Eight clamps hold an H13 filter against its seat and squeeze its gasket with 1,600 N in all, so 200 N each. Please design the clamp body.

Heights are from the seat; distances run outward from an M6 stud that stands on the seat.
- Round the stud is a post, 10 across and 87 high. The clamp is tightened down onto it with a nut.
- The filter's edge is 10 inward of the stud. Its rim can be pressed 20 inward of the stud, and its front is at about 73, varying from maker to maker.
- An M6 thrust screw, adjustable for that, does the pressing. The clamp must hold its thread.
- From 13 outward, a sheet lies 1 above the seat and can take a foot.

Clean air, no plating. Clamps come off at each filter change. 2,400 a year.

The thrust screw pushes back with 200 N, 20 from the stud, and tries to tip the clamp off its post. So the clamp needs a foot on the other side. I fold one strip of 3 mm stainless 304, 30 wide, into an L: a top that lies on the post and a heel that runs down to the sheet 1 above the seat. The heel's middle is 22.5 from the stud and carries 200 x 20/22.5 = 178 N.

The weakest section is at the stud's hole of 6.6. There, 4,000 N mm on a width of 23.4 and a thickness of 3 gives 114 MPa, about half of yield. At 2 mm it would be 256 MPa, over the 210 MPa yield.

The toe ends 30 from the stud, 10 past the screw. Its hole is 8.7, for an M6 clinch nut, which gives the thrust screw more thread than the sheet could.

The model, in CadQuery:

```python
"""Filter clamp. Its middle bears on the post and its heel on the sheet. The screw in its toe presses the filter with 200 N, for 114 MPa at the stud's hole.

z = 0 is the underside of the top, 87 above the seat; y runs outward from the stud.
"""

import cadquery as cq

T = 1
CLEAR = {3: 3.4, 4: 4.5, 5: 5.5, 6: 6.6, 8: 9, 10: 11}
CLINCH_HOLE = {4: 5.4, 5: 6.4, 6: 8.7}
HEPA = 630
HEPA_RIM = 20
CLAMP_OUT = HEPA / 2 + 10
CLAMP_HEEL = 24
CLAMP_W = 30
CLAMP_T = 3
CLAMP_RISE = 87
CLAMP_TOE = 30
THRUST_Y = (HEPA - HEPA_RIM) / 2 - CLAMP_OUT  # a clamp's screw, over the middle of the filter's rim

points = [
    (CLAMP_HEEL, T - CLAMP_RISE),
    (CLAMP_HEEL, CLAMP_T),
    (-CLAMP_TOE, CLAMP_T),
    (-CLAMP_TOE, 0),
    (CLAMP_HEEL - CLAMP_T, 0),
    (CLAMP_HEEL - CLAMP_T, T - CLAMP_RISE),
]
clamp = cq.Workplane("YZ").polyline(points).close().extrude(CLAMP_W / 2, both=True)

# The bend: inside radius CLAMP_T, outside radius twice that
clamp = clamp.edges("|X and >Y and >Z").fillet(2 * CLAMP_T)
clamp = clamp.edges(cq.selectors.NearestToPointSelector((0, CLAMP_HEEL - CLAMP_T, 0))).fillet(CLAMP_T)

clamp = clamp.faces(">Z").workplane(origin=(0, 0, 0)).hole(CLEAR[6])
clamp = clamp.faces(">Z").workplane(origin=(0, THRUST_Y, 0)).hole(CLINCH_HOLE[6])

result = clamp
```
